This is the driven side of a blower wheel for an air shower: it ties 32 vanes to the motor.

Datum is the wheel's axis.
- Motor: an external rotor 102 mm across, with a flange 132 mm wide behind it. The flange has six M4 threads on a 118 mm circle. Peak torque is 4 N m.
- Vanes: each ends in a tab 3.5 mm long radially, 0.8 mm thick and 1 mm high. The tabs' middles lie at radius 79.75, 0.4 mm to one side of a radial line, at 32 equal steps. The vanes' tips reach radius 88.4.
- A vane weighs 6.7 g with its centre of mass at radius 83. A second plate at the far end carries half its pull.
- The finished wheel goes into its housing through a 186 mm hole.

It turns at 2650 rpm in coarsely filtered room air, 5 to 40 °C, and is balanced as a whole. Two wheels a booth make 1000 a year.

A wheel that starts out round and central needs little balancing, and this disc sets both. Its 102.2 mm bore fits over the rotor with 0.1 mm a side. The 32 slots, 3.7 x 1 mm, hold the vanes' tabs with the same play, so the vanes stand in place for welding without a fixture for each.

One laser program cuts bore, slots and screw holes from 1 mm DC01 in a single setting, which keeps them true to each other. The welded wheel is then zinc-plated and balanced.

At 277 rad/s a vane pulls 0.0067 x 0.083 x 277² = 43 N, half of it on this disc. The tab's slot has 8.4 mm of metal outside it, ample for 21 N. Peak torque puts 4 / 0.059 / 6 = 11 N on each of the six screws, which pass through 4.5 mm holes.

The outside diameter is 180 mm. That covers the vanes' tips by 1.6 mm and passes the housing's hole with 3 mm a side.

The model, in build123d:

```python
"""Wheel disc."""

import math
from build123d import *

SKIN_T = 1
THIN_T = 0.8
FIT = 0.1  # a side, between the bore and the rotor
CLEAR = {3: 3.4, 4: 4.5, 5: 5.5, 6: 6.6}  # clearance holes by thread
ROTOR_D = 102
ROTOR_PCD = 118
WHEEL_D = 180
BLADES = 32
BLADE_ROOT = 75.5
TAB_X, TAB_W, TAB_PLAY = 4.25, 3.5, 0.2


def bolt_circle(d, count, start=0):
    turns = [math.radians(start + 360 * k / count) for k in range(count)]
    return [(d / 2 * math.cos(a), d / 2 * math.sin(a)) for a in turns]


ROTOR_BOLTS = bolt_circle(ROTOR_PCD, 6)


def wheel_plate(bore):
    with BuildPart() as plate:
        with BuildSketch():
            Circle(WHEEL_D / 2)
            Circle(bore / 2, mode=Mode.SUBTRACT)
            with PolarLocations(BLADE_ROOT, BLADES):
                with Locations((TAB_X, THIN_T / 2)):
                    Rectangle(TAB_W + TAB_PLAY, THIN_T + TAB_PLAY, mode=Mode.SUBTRACT)
        extrude(amount=SKIN_T)
    return plate.part


with BuildPart() as disc:
    add(wheel_plate(ROTOR_D + 2 * FIT))
    with Locations(*ROTOR_BOLTS):
        Hole(CLEAR[4] / 2)

result = disc.part
```
